Carries a gripper's force from the jaw to a disc. Heights are from the jaw's axis, depths from the jaw's face. 900 a year, all alike.
- Jaw: round face, 35 mm; four M5 threads on 16.5 x 19 mm; two 5 mm pins that stick out 6 mm, on the axis and 9.5 mm below it.
- Disc: its rim has a pocket 17.4 mm wide, from 82.3 to 110.5 mm up. The flat floor lies 6.5 mm inward of the jaw's face.
- Load: 1,300 N outward at the middle of that pocket.
- Sensor: stands 40 mm to one side and looks up from 14.25 mm height, 9.5 mm outward of the jaw's face. It needs the 8.5 mm head of a fully threaded M5 x 55 steel screw about 1 mm above it, adjustable sideways and lockable.
- Coolant and chips; changed by the user.

Bending rules this part. The shank is 17 mm wide to enter the pocket and 20.5 mm thick in the direction of the load. Just above its root fillets that gives 1,300 × 64.5 / (17 × 20.5² / 6) = 70 MPa, well within 7075-T6, and the tip gives way by about 0.2 mm. I mill it from solid and clear anodise it.

The pad stands 6.5 mm inward and is 28 mm high, so it reaches the pocket's floor with 0.2 mm of room.

The foot is 37 mm wide, a little wider than the jaw's face, and takes four counterbored M5 screws. One pin fits a round hole and the other a slot 5.6 mm long, so the pins' spacing can't jam the fit.

The sensor's target screw runs sideways through the foot, 19.5 mm up, which puts its head 1 mm above the sensor. 15 mm of thread holds it; the rest is a clearance hole.

CAD program (build123d, mm):

```python
"""Finger."""

import math
from build123d import *

BREAK = 0.3
G18 = 9.728  # the major diameter of G1/8, ISO 228
TAP_DRILL = {4: 3.3, 5: 4.2, 8: 6.8, G18: 8.8}
CLEARANCE = {4: 4.3, 5: 5.5, 6: 6.6, 8: 8.4}
TAP_RUNOUT = 3
PIN_SLIP = 0.03
FINGER_GRID = (16.5, 19)
FINGER_PINS = ((0, 0), (0, -9.5))
FINGER_PIN_D = 5
FINGER_PIN_DEPTH = 6.5
FINGER_SLOT_L = 5.6  # the finger takes its second pin in a slot, which frees the pitch
FINGER_T, FINGER_TOP, FINGER_BEVEL, FINGER_CHAMFER = 20.5, 110.5, 7, 0.8
FOOT_W, FOOT_LOW, FOOT_TOP, FOOT_CORNER, SHANK_W, SHANK_FILLET = 37, -15.5, 26, 4, 17, 6
PAD_T, PAD_H = 6.5, 28
FINGER_CBORE_D = 10
FINGER_CBORE_DEPTH = 7.5
TARGET_AT = (9.5, 19.5)
TARGET_THREAD = 15
DOWN = (Align.CENTER, Align.CENTER, Align.MAX)
OUTWARD = Plane.YZ.location
INWARD = OUTWARD * Rot(0, 180, 0)
SIDEWAYS = Rot(-90, 0, 0)
UNDER = Rot(180, 0, 0)


def grid(width, height):
    return [(i * width / 2, j * height / 2) for j in (1, -1) for i in (-1, 1)]


def hole(d, depth, lead=0):
    Cylinder(d / 2, depth, align=DOWN, mode=Mode.SUBTRACT)
    if lead:
        Cone(d / 2, d / 2 + lead, lead, align=DOWN, mode=Mode.SUBTRACT)


def tapped(d, depth, runout=TAP_RUNOUT):
    hole(d, depth)
    hole(TAP_DRILL[d], depth + runout)


def edge_chamfer(size, length):
    """Chamfers a square edge that lies along x, and runs out at both ends."""
    Box(length, size * math.sqrt(2), size * math.sqrt(2), rotation=(45, 0, 0), mode=Mode.SUBTRACT)


def half_section(points, plane=Plane.XZ):
    with BuildSketch(plane) as section:
        with BuildLine():
            Polyline(*points, close=True)
        make_face()
    return section.sketch


def finger_outline():
    side = [(FOOT_W / 2 - FOOT_CORNER, FOOT_LOW), (FOOT_W / 2, FOOT_LOW + FOOT_CORNER), (FOOT_W / 2, FOOT_TOP - FOOT_CORNER),
            (FOOT_W / 2 - FOOT_CORNER, FOOT_TOP), (SHANK_W / 2, FOOT_TOP), (SHANK_W / 2, FINGER_TOP - FINGER_CHAMFER), (SHANK_W / 2 - FINGER_CHAMFER, FINGER_TOP)]
    with BuildSketch() as outline:
        Polygon(*side, *[(-x, y) for x, y in reversed(side)], align=None)
        with Locations(*[(s * (SHANK_W + SHANK_FILLET) / 2, FOOT_TOP + SHANK_FILLET / 2) for s in (-1, 1)]):
            Rectangle(SHANK_FILLET, SHANK_FILLET)
        with Locations(*[(s * (SHANK_W / 2 + SHANK_FILLET), FOOT_TOP + SHANK_FILLET) for s in (-1, 1)]):
            Circle(SHANK_FILLET, mode=Mode.SUBTRACT)
    return outline.sketch


def pad_outline():
    with BuildSketch() as outline:
        add(finger_outline())
        with Locations((0, FINGER_TOP - PAD_H)):
            Rectangle(2 * FOOT_W, FINGER_TOP - FOOT_LOW, align=(Align.CENTER, Align.MAX), mode=Mode.SUBTRACT)
    return outline.sketch


def finger_slot():
    with BuildSketch() as outline:
        with Locations(FINGER_PINS[1]):
            SlotOverall(FINGER_SLOT_L, FINGER_PIN_D + PIN_SLIP, rotation=90)
    return outline.sketch


with BuildPart() as finger:
    extrude(Plane.YZ * finger_outline(), FINGER_T, dir=(1, 0, 0))
    extrude(Plane.YZ * pad_outline(), PAD_T, dir=(-1, 0, 0))
    faces = finger.faces().sort_by(Axis.X)
    chamfer(faces[0].edges() + faces[-1].edges(), FINGER_CHAMFER)
    extrude(half_section([(FINGER_T, FINGER_TOP - FINGER_BEVEL), (FINGER_T, FINGER_TOP), (FINGER_T - FINGER_BEVEL, FINGER_TOP)]), SHANK_W, both=True, mode=Mode.SUBTRACT)
    with Locations(*[Pos(FINGER_T - FINGER_BEVEL / 2, s * SHANK_W / 2, FINGER_TOP - FINGER_BEVEL / 2) * Rot(0, 45, 0) for s in (-1, 1)]):
        edge_chamfer(FINGER_CHAMFER, 2 * FINGER_BEVEL)
    with Locations(Pos(X=FINGER_T) * OUTWARD):
        with Locations(*grid(*FINGER_GRID)):
            hole(FINGER_CBORE_D, FINGER_CBORE_DEPTH)
            hole(CLEARANCE[5], FINGER_T)
    with Locations(Pos(0, *FINGER_PINS[0]) * INWARD):
        hole(FINGER_PIN_D + PIN_SLIP, FINGER_PIN_DEPTH, BREAK)
    extrude(Plane.YZ * finger_slot(), FINGER_PIN_DEPTH, dir=(1, 0, 0), mode=Mode.SUBTRACT)
    chamfer(finger.edges(Select.LAST).group_by(Axis.X)[0], BREAK)
    with Locations(Pos(TARGET_AT[0], FOOT_W / 2, TARGET_AT[1]) * SIDEWAYS):
        tapped(5, TARGET_THREAD)
    with Locations(Pos(TARGET_AT[0], -FOOT_W / 2, TARGET_AT[1]) * SIDEWAYS * UNDER):
        hole(CLEARANCE[5], FOOT_W - TARGET_THREAD)

result = finger.part
```
